- Job: stop a bed or trolley that hits the robot's thin skirt beside a drive wheel from pushing the skirt into the tyre.
- Load: 400 N sideways, anywhere along the wheel.
- Datum: robot's centre on the floor; x outward through the wheel, y along the robot, mm.
- Skirt: inside radius 248.5; beside the wheel its lower edge is 43 above the floor.
- Tyre: outer face at x = 221. It fills |y| < 75 and moves up and down past this part.
- Seat: flat chassis top, 44.8 above the floor, with M5 threads at (195, ±92) and (195, ±111). The chassis is open for the wheel within |y| < 80.
- Columns 19 mm square stand on the chassis at (176, ±110).
- Indoors, damp from floor cleaning. 200 a year.

The knock has to go round the tyre and into the chassis, so the part is a flat bow with a foot at each end. It is laser-cut from 4.76 mm mild steel and zinc-plated; nothing needs bending.

Its outer edge has a radius of 247.6 mm, 0.9 mm behind the skirt, so the skin lands on it before it can dent far. The inner edge lies at x = 226 and the opening is 160 mm long, which leaves the tyre 5 mm outward and at both ends.

The bow is 21.6 mm wide in the middle but only about 10 mm near the ends, where the circle runs in. With the ends held, 400 N a third of the way along the 160 mm opening gives 9.5 N m there, or about 120 MPa. Corners of radius 8 keep that section from getting thinner.

The feet start at x = 187, 1.5 mm clear of the columns, and take two M5 screws each.

The part in CadQuery (millimetres):

```python
"""Skirt rail. Bridges the wheel just behind the skirt's edge, and takes a knock into the chassis.

x and y count from the robot's centre; z = 0 is the chassis top, 44.8 above the floor.
"""

import math

import cadquery as cq

CHASSIS_T = 4.76
CLEAR = {2: 2.4, 3: 3.4, 4: 4.5, 5: 5.5, 6: 6.6, 8: 9, 10: 11}
SIDES = (1, -1)  # the rail's two ends, along y
WHEEL_NOTCH = (165, 80)
SKIRT_RAIL_R, SKIRT_RAIL_IN, SKIRT_RAIL_FOOT, SKIRT_RAIL_SCREWS = 247.6, 226, (187, 119), [(195, s * y) for s in SIDES for y in (92, 111)]

foot_x, foot_y = SKIRT_RAIL_FOOT
rim_x = math.sqrt(SKIRT_RAIL_R**2 - foot_y**2)

notch = (
    cq.Workplane("XY")
    .rect(2 * SKIRT_RAIL_IN, 2 * WHEEL_NOTCH[1])
    .extrude(CHASSIS_T)
    .edges("|Z")
    .fillet(8)
)

rail = (
    cq.Workplane("XY")
    .moveTo(foot_x, -foot_y)
    .lineTo(rim_x, -foot_y)
    .threePointArc((SKIRT_RAIL_R, 0), (rim_x, foot_y))
    .lineTo(foot_x, foot_y)
    .close()
    .extrude(CHASSIS_T)
    .cut(notch)
    .edges("|Z")
    .edges("<X or <Y or >Y")
    .fillet(4)
    .faces(">Z")
    .workplane(origin=(0, 0, 0))
    .pushPoints(SKIRT_RAIL_SCREWS)
    .hole(CLEAR[5])
)

result = rail
```
